This part carries a tricopter's tail motor and leans it up to 35 degrees each way about the boom's axis, with a positive stop before 42. Measured from the end of the boom (15 wide, 25 high), it turns on two 4 x 9 x 4 bearings that with their spacer fill 2 to 16 mm, and the motor's foot, 28 across with two M3 screws 22 apart, is centred at 31 mm on a plane 12.5 above the axis; a servo link pulls with 13 N on an M2 screw parallel to the axis and 18.5 to one side. The motor gets hot, turns at up to 8,000 rpm and takes 50 N toward the axis in a hard landing; one is needed.

Heat and vibration rule out printed plastic, which would soften and is some thirty times more flexible. I mill the cradle from aluminium 6061-T6 and anodise it black.

One 9.02 mm bore, cut from behind, takes both bearings in line. It stops at a 1 mm lip, so the cradle can't slide off aft. The barrel round it is 14 across and runs out into a shelf 17 wide and 4 thick for the motor. At the barrel's end 50 N x 15 mm bends the shelf to 17 MPa. Screws 22 apart don't fit across 17 mm, so their line is turned 70 degrees, nearly along the shelf.

A 5 mm thick arm at the front takes the link's screw. Beside the barrel's mouth a 4 mm lug reaches forward past the boom's end, 12.2 from the axis, and meets the boom's side wall at 39 degrees either way.

The part in OpenSCAD (millimetres):

```openscad
/*
Tilt cradle, drawn upside down: the motor's seat faces -z, 12.5 under the tilt axis.

The origin lies on that axis, 1 mm behind the boom's end, and -y points aft. Of BOOM_END and TAIL_Y only the difference counts.
*/

$fn = 96;
eps = 0.01;

SIDES = [-1, 1];
M3_CLEAR = 3.4;
M2_CLEAR = 2.2;
TUBE_W = 15;
TUBE_H = 25;
BOOM_END = -380;
TAIL_Y = -411;
FOOT_HOLES = 22;
TILT_GAP = 1;
BEARING_SEAT = 9.02;  // one bore for both bearings, a sliding fit for retaining compound
SEAT_CHAMFER = 0.4;
LIP = 1;  // ahead of the front bearing: the cradle cannot leave aft
BARREL_D = 14;
BARREL_L = 15;
BARREL_BORE = 7.8;
BARREL_RIM = 0.5;
BARREL_BLEND = 3;
SEAT_L = BARREL_L - LIP;
CRADLE_Y = BOOM_END - TILT_GAP;
SHELF_W = 17;
SHELF_T = 4;
SHELF_PAST = 7;
TAIL_FOOT_TURN = 70;
ARM_R = 18.5;
ARM_T = 5;
ARM_BOSS = 7;
TILT_STOP = 39;  // the lug meets the boom's wall, either way
LUG_D = 4;
LUG_L = 4;
LUG_R = (TUBE_W + LUG_D) / 2 / cos(TILT_STOP);
TAIL_SCREWS = [for (s = SIDES) s * FOOT_HOLES / 2 * [cos(TAIL_FOOT_TURN), sin(TAIL_FOOT_TURN)]];

SHELF_Z = -TUBE_H / 2;
motor = TAIL_Y - CRADLE_Y;

module barrel_section() {
    hull() {
        translate([-SHELF_W / 2, SHELF_Z]) square([SHELF_W, SHELF_T]);
        circle(d = BARREL_D);
    }
}

module arm_section() {
    foot = SHELF_W / 2 + BARREL_RIM;
    hull() {
        polygon([[-foot, SHELF_Z], [foot, SHELF_Z], [0, 0]]);
        circle(r = BARREL_D / 2 + BARREL_RIM);
        translate([ARM_R, 0]) circle(d = ARM_BOSS);
    }
}

// One thin slice of the fillet between barrel and arm, a degrees round its arc
module blend_slice(a) {
    translate([0, 0, ARM_T + BARREL_BLEND * (1 - sin(a)) - eps])
        linear_extrude(eps)
            offset(delta = BARREL_BLEND * (1 - cos(a)))
                barrel_section();
}

module blend() {
    step = 360 / $fn;
    for (i = [0 : $fn / 4 - 1])
        hull() {
            blend_slice(i * step);
            blend_slice((i + 1) * step);
        }
}

// Drawn along the tilt axis, with z pointing aft
module barrel_and_arm() {
    difference() {
        union() {
            linear_extrude(ARM_T) arm_section();
            linear_extrude(BARREL_L) barrel_section();
            intersection() {
                blend();
                linear_extrude(BARREL_L) arm_section();
            }
            translate([LUG_R, 0, -LUG_L]) cylinder(d = LUG_D, h = LUG_L + 1);
        }
        translate([ARM_R, 0, -1]) cylinder(d = M2_CLEAR, h = ARM_T + 2);
        translate([0, 0, -1]) cylinder(d = BARREL_BORE, h = BARREL_L + 2);
        translate([0, 0, LIP]) cylinder(d = BEARING_SEAT, h = SEAT_L + 1);
        translate([0, 0, BARREL_L - SEAT_CHAMFER])
            cylinder(r1 = BEARING_SEAT / 2, r2 = BEARING_SEAT / 2 + SEAT_CHAMFER + eps, h = SEAT_CHAMFER + eps);
    }
}

module shelf() {
    translate([0, 0, SHELF_Z])
        linear_extrude(SHELF_T)
            difference() {
                union() {
                    translate([-SHELF_W / 2, motor - SHELF_PAST]) square([SHELF_W, SHELF_PAST - motor]);
                    translate([0, motor - SHELF_PAST]) circle(d = SHELF_W);
                }
                for (p = TAIL_SCREWS)
                    translate([p[0], motor + p[1]]) circle(d = M3_CLEAR);
            }
}

// Black aluminium, like a metal blade grip: it bears the motor's heat and the screws' clamp, and the tail's first mode, about 150 Hz
union() {
    rotate([90, 0, 0]) barrel_and_arm();
    shelf();
}
```
